The wrist of a child's hand prosthesis has one of these on each side, joining the forearm frame to the palm's pivot and limiting the swing.

Datum: wrist axis, x toward the hand.
- Pivot: a bronze journal 7.95 mm across, with 2.4 mm between its flange and the palm's ear.
- Frame: a nylon rail from x −7 back to −55, about 12 mm high, falling to 10 mm at x −40. It can be recessed to any outline. It has M3 holes at x −15 and −30.
- The face toward the skin must be smooth.
- Palm: a nylon cheek from x 7 to 25, which can be slotted. It swings 30° each way and must then be stopped.
- Fall: 178 N on the hand at x 50, across the arm, shared by both sides. The nylon bears 48 MPa.
- Sweat and rain.
- 300 a year.

Only 2.4 mm is free at the pivot, so the piece is 2 mm sheet with 0.2 mm of play on either side. Stainless 304 suits the sweat, and laser cutting gives any outline without a tool.

One strip carries 89 N at x 50. The rail holds its tail with 89 × 63 / 35 = 160 N. Where it has narrowed to 4.4 mm, 9 mm from that force, this gives 160 × 9 / 6.45 = 223 MPa. Annealed 304 yields at about 210, so a tail of it could take a small set in a fall. The strip is therefore cut from quarter-hard 304, which yields at about 515 MPa: 2.3 times the stress in the tail, with room for the peaks at the R1 corners beside the eye. The order for the sheet names this temper, since plain 304 usually comes annealed.

Ahead of the eye the strip runs on as a tapered nose to x 22. In a slot of the palm it is the stop: about 14 mm of its flank bears, pressed with 4,450 / 14 = 318 N, or 11 MPa on the nylon.

The tail reaches x −50, so that the recess's walls take the moment over a long base. It tapers to 4.4 mm to leave nylon above and below. The M3 holes are countersunk on the skin side. The eye is reamed to 8 mm.

The model, in build123d:

```python
"""Wrist strip. Carries the wrist pivot, and stops it with its nose; z = 0 is its inner face."""

import math
from collections import namedtuple
from functools import cache
from build123d import *

STRIP_T = 2  # quarter-hard 304 sheet: an annealed tail could take a set in a fall
STRIP_L = 50
STRIP_TAIL_W = 4.4
STRIP_WIDTHS = [(0, 11), (-15, 11), (-22, 8.4), (-31, 8.4), (-39, STRIP_TAIL_W)]  # x, width
STRIP_SCREWS_X, STRIP_NECK_R = (-15, -30), 1
NOSE_L, NOSE_ROOT_R, NOSE_TIP_R = 20, 4.8, 2  # a strip's nose: 178 N on the hand, 50 from the axis, press each on 28 mm2 with 320 N
EYE_R = 6.8  # ends of strips and palm ears
SLEEVE_D = 8
Screw = namedtuple("Screw", "d head high length hole sink socket", defaults=[0])
M3 = Screw(3, 6, 1.7, 6, 3.4, 6.4, 2)  # DIN 7991: a ball-ended driver reaches it past the other rail, leaning 10 degrees


def nose_flank():
    """Both ends of the upper flank of a strip's nose."""
    out = Vector(0, 1).rotate(Axis.Z, -math.degrees(math.asin((NOSE_ROOT_R - NOSE_TIP_R) / NOSE_L)))
    return out * NOSE_ROOT_R, Vector(NOSE_L, 0) + out * NOSE_TIP_R


@cache
def strip_blade():
    """A strip's outline from nose to tail, without its eye."""
    root, tip = nose_flank()
    upper = [(tip.X, tip.Y), (root.X, root.Y), *((x, width / 2) for x, width in STRIP_WIDTHS), (STRIP_TAIL_W / 2 - STRIP_L, STRIP_TAIL_W / 2)]
    lower = [(x, -y) for x, y in upper[::-1]]
    with BuildSketch() as blade:
        with BuildLine():
            Polyline(upper)
            ThreePointArc(upper[-1], (-STRIP_L, 0), lower[0])
            Polyline(lower)
            ThreePointArc(lower[-1], (NOSE_L + NOSE_TIP_R, 0), upper[0])
        make_face()
    return blade.sketch


with BuildPart() as strip:
    with BuildSketch() as outline:
        add(strip_blade())
        Circle(EYE_R)
        fillet(outline.vertices().filter_by_position(Axis.X, -EYE_R, EYE_R), STRIP_NECK_R)
        Circle(SLEEVE_D / 2, mode=Mode.SUBTRACT)
    extrude(amount=STRIP_T)
    with Locations([Plane((x, 0, 0), z_dir=(0, 0, -1)) for x in STRIP_SCREWS_X]):
        CounterSinkHole(M3.hole / 2, M3.sink / 2, counter_sink_angle=90)

result = strip.part
```
